Skirts, front apron and brush guards are screwed to the bumper rail of a sweeper with M6 screws. The rail is steel tube, 80 × 40 mm with a 4 mm wall, and closed, so nobody can hold a nut inside. Design the thread that the screws go into.

From the tube's nearest side face the closest screw axis is 12.5 mm away; the tube's outside corners have a radius of 6 mm. Behind the wall there are 32 mm of free depth. The holes in the tube will be drilled to suit your part. Parts are clamped flat on the tube's face, so nothing may stand proud of it.

Full tightening of a class 8.8 screw pulls with about 9 kN. A knock on a guard adds some 3 kN. Hirers' workshops will undo these screws often. They reach 6 to 8 mm past the tube's face, those of the guards 8. 1,920 a year.

Tapped straight into the wall, an M6 screw would have four turns of thread, which frequent undoing soon wears out. A bush 10 mm long takes the screws' whole reach. At the guards that is a thread area of roughly π × 6 × 8 × 0.75 = 113 mm², and 12 kN make 106 MPa.

The tightest screw sets the diameter. Its axis is 12.5 mm from the side face and the flat begins 6 mm in, so 13 mm is the most that fits. The bush is 12 mm.

It is a slice of S235 round bar, sawn to length and chamfered at its outer end. It goes into the wall from outside, level with the face, is welded all round, and the bead is ground flush. With a square outer edge, grinding would take most of the weld away. So that edge has a chamfer of 1.5 mm × 45° for the weld to fill, which leaves 1.5 mm of bar round the thread; one of 2.5 mm would leave only 0.5 mm. The clamped part bears on the bush's face, so tightening pulls the bush against it and hardly loads the weld. A knock does: its 3 kN on π × 12 × 1.5 = 57 mm² make 53 MPa, and S235 yields in shear at about 136 MPa. The thread is cut after welding, so heat and spatter can't spoil it.

CAD program (build123d, mm):

```python
"""Thread bush."""

from math import radians, sin, tan
from build123d import *

THREAD_BUSH, WELD_CHAMFER = (12, 10), 1.5  # the weld fills the chamfer, and is ground flush


def outline(points):
    """Sketch of a polygon; a third number rounds that corner."""
    corners, runs = [Vector(*p[:2]) for p in points], []
    for k, (p, given) in enumerate(zip(corners, points)):
        r = given[2] if len(given) > 2 else 0
        a, b = (corners[k - 1] - p).normalized(), (corners[(k + 1) % len(corners)] - p).normalized()
        half = radians(a.get_angle(b)) / 2
        runs.append([p + a * (r / tan(half)), p + (a + b).normalized() * (r / sin(half) - r), p + b * (r / tan(half))] if r else [p])
    edges = []
    for run, following in zip(runs, runs[1:] + runs[:1]):
        if len(run) > 1:
            edges.append(Edge.make_three_point_arc(*run))
        if (run[-1] - following[0]).length > 1e-6:
            edges.append(Edge.make_line(run[-1], following[0]))
    return Face(Wire(edges))


def turned(profile, mode=Mode.ADD):
    """Revolves a profile (radius, z) about z."""
    return revolve(Plane.XZ * outline(profile), Axis.Z, mode=mode)


with BuildPart() as part:
    r, length = THREAD_BUSH[0] / 2, THREAD_BUSH[1]
    turned([(3, -length), (r, -length), (r, -WELD_CHAMFER), (r - WELD_CHAMFER, 0), (3, 0)])

result = part.part
```
